- Job: join the two rails of a rack-carrying robot's chassis at the rear, and carry two suspension pivots and the lift drive's seat.
- Datum: the robot's centre on the floor; x across, y rearward, z up, in mm.
- Base plate: top at z 31. Rails: x ±140 to ±150, ending at y 105, up to z 185.
- Pivots at x ±275, y 160, z 100. Each sits between two cheeks that start at y 120, at ±241 to ±251 and ±299 to ±309.
- Between the cheeks an arm (±256 to ±271) swings down to z 58.5.
- Between the rails a pull rod (x 120 to 130) dips to z 65.6.
- The drive's seat meets the rear at y 120, x −80 to 140, z 31 to 43. Beside it a rib (x 140 to 150, up to z 162) is welded to the seat and to the rear, and helps to take the drive's tipping moment into the right rail.
- Loads: up to 2,800 N upward at each pivot; 8.5 kN forward on the drive, at z 95.
- 1,000 a year, dry indoor use.

The member fills the 15 mm between the rails' ends and the cheeks, so one flat plate of S355 does the job. It is laser-cut and welded in. Two tabs at x ±180 drop into the base plate and place it.

Its height follows what passes over it. Between the rails it stops at z 63, 2.6 mm under the pull rod. Behind each rail it rises to z 170 and slopes to 110 at the inner cheek, which gives the pivot's load a deep path into the rail. It starts at x ±136, so a 4 mm ledge beside the rail takes a weld.

Under the swinging arm it stops at z 54, which leaves a section 23 mm high. The outer cheek takes half the load, 53 mm further out: 1,400 × 53 / (15 × 23² / 6) = 56 MPa in bending. The pivot also lies 47.5 mm behind the plate's middle, which twists that section: 1,400 × 47.5 / (0.231 × 23 × 15²) = 56 MPa in shear. Together that is at most √(56² + 3 × 56²) = 112 MPa, with the base plate's help ignored. S355 bears that easily.

The model, in CadQuery:

```python
"""Rear cross member, drawn lying flat: x is across, y is the height above the floor, and z runs rearward from the rails' ends (the robot's y 105)."""

import cadquery as cq

CLEARANCE = 25  # floor to base plate
BASE_T = 6
PLATE = 10
FLOOR = CLEARANCE + BASE_T  # the base plate's upper face
RAIL_X = 140
CROSS_REAR_TOP = 63
CROSS_REAR_T = 15
CROSS_PEAK = 170
CROSS_SHOULDER = 110
CROSS_TIP = 54
TAB_L = 16
TAB_DEPTH = 5
TABS = (-180, 180)
PIVOT_X = 275
LUG_GAP = 48
PIVOT_SPAN = LUG_GAP + 2 * PLATE


def mirrored(half):
    """Corners on +x, and their images on -x."""
    return half + [(-p[0], *p[1:]) for p in half[::-1]]


def plate(points, t):
    """A plate through corners (u, v) or (u, v, radius)."""
    body = cq.Workplane("XY").polyline([p[:2] for p in points]).close().extrude(t)
    for u, v, radius in [p for p in points if len(p) == 3]:
        body = body.edges(cq.selectors.NearestToPointSelector((u, v, t / 2))).fillet(radius)
    return body


inner, tip = PIVOT_X - LUG_GAP / 2, PIVOT_X + PIVOT_SPAN / 2
half = [(tip, FLOOR), (tip, CROSS_TIP), (inner, CROSS_TIP, 4), (inner, CROSS_SHOULDER), (RAIL_X + 22, CROSS_PEAK, 8), (RAIL_X - 4, CROSS_PEAK, 3), (RAIL_X - 4, CROSS_REAR_TOP, 5)]

tabs = (
    cq.Workplane("XY")
    .pushPoints([(x, FLOOR - TAB_DEPTH / 2) for x in TABS])
    .rect(TAB_L, TAB_DEPTH)
    .extrude(CROSS_REAR_T)
)
member = plate(mirrored(half), CROSS_REAR_T).union(tabs)

result = member
```
